A holding brake needs a driver between the shaft and its friction disc. The disc must float along the shaft by up to 0.4 mm as the brake works and wears.

Datum: the shoulder on the shaft, looking rearward. From there the shaft is 6.92 across for 5.8 mm, with a flat 3.06 from its axis. The disc's inner web lies between 3.2 and 5.6. Its opening is 20.16 across with six slots, each 4.16 wide and reaching to 12.08 radius. An armature plate closes the room at 5.9, and a ring in front leaves a 28 mm hole. The worst torque is 0.6 N m, in a hard stop. Looseness here lets the held axis rock, so keep it under half a degree each way. 10,000 a year.

Teeth outside and a flat inside would cost two cutting operations, but powder pressing forms both at once, so the hub is sintered steel.

Six teeth, 4 mm wide and 24 over the tips on a 20 mm body, leave 0.08 mm on each flank. The disc slides freely, and at 11 mm radius the rocking is 0.08 / 11, or 0.4 degrees. The length of 5.3 mm stops 0.6 short of the armature. A 0.3 mm lead-in on the rear of the teeth helps the disc on.

The bore is 7 mm with its flat at 3.1, a slip fit that retaining compound fills. I avoid a press fit, which would stretch a brittle ring. The flat carries the torque alone if the bond fails: over half its 3.2 mm width and the full length, 0.6 N m gives an edge pressure of about 130 MPa, which sintered steel bears.

CAD program (CadQuery, mm):

```python
"""Brake hub."""

import math
import cadquery as cq

HUB_BORE = 7
HUB_FLAT = 3.1
HUB_L = 5.3
HUB_LEAD_IN = 0.3
SPLINE_TEETH = 6
SPLINE_D = (20, 24)
SPLINE_W = 4

tooth = (
    cq.Workplane("XY")
    .center(SPLINE_D[1] / 4, 0)
    .rect(SPLINE_D[1] / 2, SPLINE_W)
    .extrude(HUB_L)
    .edges("|Z")
    .fillet(0.6)
)

hub = cq.Workplane("XY").circle(SPLINE_D[0] / 2).extrude(HUB_L)
for i in range(SPLINE_TEETH):
    hub = hub.union(tooth.rotate((0, 0, 0), (0, 0, 1), i * 360 / SPLINE_TEETH))
hub = (
    hub.edges("|Z")
    .filter(lambda e: abs(math.hypot(e.Center().x, e.Center().y) - SPLINE_D[0] / 2) < 0.01)
    .fillet(0.5)
)

flat_x = math.sqrt((HUB_BORE / 2) ** 2 - HUB_FLAT**2)
hub_bore = (
    cq.Workplane("XY")
    .moveTo(-flat_x, HUB_FLAT)
    .threePointArc((0, -HUB_BORE / 2), (flat_x, HUB_FLAT))
    .close()
    .extrude(HUB_L)
)
hub = hub.cut(hub_bore)

tip = SPLINE_D[1] / 2  # the teeth have a lead-in for the friction disc
lead_in = (
    cq.Workplane("XZ")
    .polyline([
        (tip - 0.3 - 2 * HUB_LEAD_IN, HUB_L),
        (tip - 0.3, HUB_L - HUB_LEAD_IN),
        (tip + 1, HUB_L - HUB_LEAD_IN),
        (tip + 1, HUB_L),
    ])
    .close()
    .revolve(360, (0, 0, 0), (0, 1, 0))
)
hub = hub.cut(lead_in)

result = hub
```
